Each end of a stator tooth needs a piece that carries the coil round the iron's edge. Datum: the stack's end face, z outward; x from the motor axis, y across the tooth.

- Iron: tooth 11 wide, tip 15.4 wide from x 36.5 to 38.9, yoke from x 52.5, with a 2.4 mm hole at x 55.
- Slot films, 0.25 thick, lap the piece's sides by 2.5.
- Coil: 0.97 mm wire at 1.05 pitch, four layers of 11 turns from x 39.65 to 52.25, then two of 5 beside the yoke. It starts across the yoke at y 0.
- Rear end only: two 1 mm terminal pins at x 54.8, y -0.98 and 10.54, and a ring circuit board resting at z 11.

Stay between radius 36.5 (rotor) and 58 (frame, at the front end), 15° either side. Coils reach 125 °C and shed heat through varnish into the tooth. We build 480,000 a year, one shape for both ends.

Glass-filled PBT, grade V0, insulates, stands the heat and moulds in a plain two-plate mould that parts on the stack's face.

A 3.5 mm bridge covers the tooth's end. Its shoulders are rounded 1 mm so that the wire bends without damage, and its sides stand flush with the iron so that the films can lap them. A 9 x 6 mm window through the bridge lets varnish bond the coil to the tooth. It does little for cooling: 54 mm² of varnish 3.5 mm deep, at 0.2 W/mK, passes 0.003 W/K, no more than solid plastic would. The heat leaves through the varnished films on the tooth's sides, which are only 0.25 mm thick.

The inner cheek is 9 mm high and stops the turns from sliding toward the rotor. The outer cheek is 1.5 mm thick and 11 mm high, because the circuit board rests on it; a 4.6 mm slot lets the wire in at y 0. A tapered peg, 2.5 mm long, locates the piece in the yoke.

Both pin holes are 0.99 mm, a light press, and stop 0.8 mm above the iron. The front piece has them too, unused, which saves a second mould.

The model, in FreeCAD:

```python
"""End insulator."""

import math
import FreeCAD as App
import Part
from FreeCAD import Vector

EDGE = 0.5  # how far the bridge runs into the inner cheek
STATOR_BORE = 73
SHEET = 0.5
SHEETS = 60
STACK_L = SHEET * SHEETS
YOKE_X = 52.5
TOOTH_W = 11
TIP_X = 38.9
TIP_SLOPE = 55
PEG_X, PEG_D, PEG_L = 55, 2.4, 2.5
LINER_T = 0.25
BRIDGE_T, BRIDGE_R = 3.5, 1  # the insulator over the tooth's end
YOKE_PLATE_W, YOKE_PLATE_R = 24.6, 57.5
CHEEK_T = 1.5
OUTER_CHEEK_H, INNER_CHEEK_H = 11, 9
OUTER_CHEEK_W, INNER_CHEEK_W, CHEEK_SLOT = 17, 13.8, 4.6
WIRE_D, ENAMEL = 0.9, 0.035  # grade 2 winding wire: bare diameter, and thickness of its enamel
WIRE_PITCH = 1.05
LAYER_PAIRS = (11, 11, 5)  # turns in each layer, out and back: 54 in all
TAIL_X = 55.6  # where both ends of the coil are cut off
COIL_PIN, COIL_PIN_X = (1, 13), 54.8  # the terminals of a coil
COIL_PIN_GRIP, COIL_PIN_FLOOR = 0.01, 0.8  # interference under the barbs of its foot, and the plastic left between pin and iron
COIL_X = YOKE_X - LINER_T
COIL_Y = TOOTH_W / 2 + LINER_T
Z = Vector(0, 0, 1)


def lean(depth, degrees):
    """How far a wall leans over a depth."""
    return abs(depth) * math.tan(math.radians(degrees))


def drafted_box(x1, x2, y1, y2, z, height):
    """A box whose four walls lean inwards by 1 degree."""
    d = lean(height, 1)
    # a wedge narrows along y, so it is stood up afterwards
    wedge = Part.makeWedge(x1, 0, -y2, d - y2, x1 + d, x2, height, -y1, -y1 - d, x2 - d)
    return wedge.rotated(Vector(), Vector(1, 0, 0), 90).translated(Vector(0, 0, z))


def rounded_rectangle(centre, length, width, radius):
    """A horizontal wire around a rectangle with round corners."""
    x, y = length / 2 - radius, width / 2 - radius
    arcs = [
        Part.makeCircle(radius, centre + Vector(cx, cy, 0), Z, 90 * i, 90 * i + 90)
        for i, (cx, cy) in enumerate([(x, y), (-x, y), (-x, -y), (x, -y)])
    ]
    edges = []
    for arc, following in zip(arcs, arcs[1:] + arcs[:1]):
        edges += [arc, Part.makeLine(arc.Vertexes[-1].Point, following.Vertexes[0].Point)]
    return Part.Wire(edges)


INNER_CHEEK_X = COIL_X - (LAYER_PAIRS[0] + 1) * WIRE_PITCH
COIL_START = (TAIL_X, 0, -STACK_L / 2 - BRIDGE_T - WIRE_PITCH / 2)
COIL_FINISH_Y = -COIL_Y - WIRE_PITCH * (2 * len(LAYER_PAIRS) - 0.5)
COIL_PINS = [(COIL_PIN_X, y + (COIL_PIN[0] + WIRE_D) / 2 + ENAMEL) for y in (COIL_START[1], COIL_FINISH_Y)]

# Its sides stand flush with the iron, so that the liners lap them. Only the rear one of a tooth gets pins.
tooth, wing, bore = TOOTH_W / 2, INNER_CHEEK_W / 2, STATOR_BORE / 2 + 0.2
draft = lean(BRIDGE_T, 1)

# bridge over the tooth, with round shoulders for the wire
profile = [(-tooth, 0), (tooth, 0), (tooth - draft, BRIDGE_T), (draft - tooth, BRIDGE_T), (-tooth, 0)]
bridge = Part.Face(Part.makePolygon([Vector(INNER_CHEEK_X - EDGE, y, z) for y, z in profile]))
bridge = bridge.extrude(Vector(YOKE_X - INNER_CHEEK_X + 1, 0, 0))
shoulders = [e for e in bridge.Edges if e.BoundBox.ZMin > BRIDGE_T - 0.01 and e.BoundBox.XLength > 1]
bridge = bridge.makeFillet(BRIDGE_R, shoulders)

# plate on the yoke
rim = Part.makeCone(YOKE_PLATE_R, YOKE_PLATE_R - draft, BRIDGE_T)
rim = rim.rotated(Vector(), Z, 180)  # keeps the seam away from the plate
plate = drafted_box(YOKE_X, YOKE_PLATE_R + 1, -YOKE_PLATE_W / 2, YOKE_PLATE_W / 2, 0, BRIDGE_T).common(rim)

# cheeks; the outer one is slotted for the start of the wire, and carries the connection board
inner_cheek = drafted_box(bore, INNER_CHEEK_X, -wing, wing, 0, INNER_CHEEK_H)
# room on both sides of the tooth's tip: two leaning walls, and a cone where they meet
inset, room = lean(INNER_CHEEK_H, 1), 3
for side, cone_start in ((1, 270 - TIP_SLOPE), (-1, 90)):
    profile = [(0, 0), (-inset, INNER_CHEEK_H), (room, INNER_CHEEK_H), (room, 0), (0, 0)]
    flank = Part.Face(Part.makePolygon([Vector(0, side * y, z) for y, z in profile]))
    notch = [
        flank.extrude(Vector(room, 0, 0)),
        flank.extrude(Vector(-room, 0, 0)).rotated(Vector(), Z, -side * TIP_SLOPE),
        Part.makeCone(0, inset, INNER_CHEEK_H, Vector(), Z, TIP_SLOPE).rotated(Vector(), Z, cone_start),
    ]
    inner_cheek = inner_cheek.cut([s.translated(Vector(TIP_X, side * tooth, 0)) for s in notch])

outer_x = YOKE_X + draft
outer_cheek = [
    drafted_box(outer_x, outer_x + CHEEK_T, y1, y2, BRIDGE_T, OUTER_CHEEK_H - BRIDGE_T)
    for y1, y2 in ((-OUTER_CHEEK_W / 2, -CHEEK_SLOT / 2), (CHEEK_SLOT / 2, OUTER_CHEEK_W / 2))
]
insulator = bridge.multiFuse([plate, inner_cheek] + outer_cheek).removeSplitter()

# window for the varnish, which bonds the coil to the tooth
window_x = (COIL_X + INNER_CHEEK_X) / 2
inset = lean(BRIDGE_T, 3)
window = Part.makeLoft([
    rounded_rectangle(Vector(window_x, 0, 0), 9 - 2 * inset, 6 - 2 * inset, 1 - inset),
    rounded_rectangle(Vector(window_x, 0, BRIDGE_T), 9, 6, 1),
], True, True)
insulator = insulator.cut(window)

for x, y in COIL_PINS:
    insulator = insulator.cut(Part.makeCylinder(
        (COIL_PIN[0] - COIL_PIN_GRIP) / 2, BRIDGE_T - COIL_PIN_FLOOR, Vector(x, -y, COIL_PIN_FLOOR)))

peg = Part.makeCone(PEG_D / 2 - 0.15, PEG_D / 2 - 0.05, PEG_L, Vector(PEG_X, 0, -PEG_L))
insulator = insulator.fuse(peg).removeSplitter()

result = insulator
Part.show(result)
```
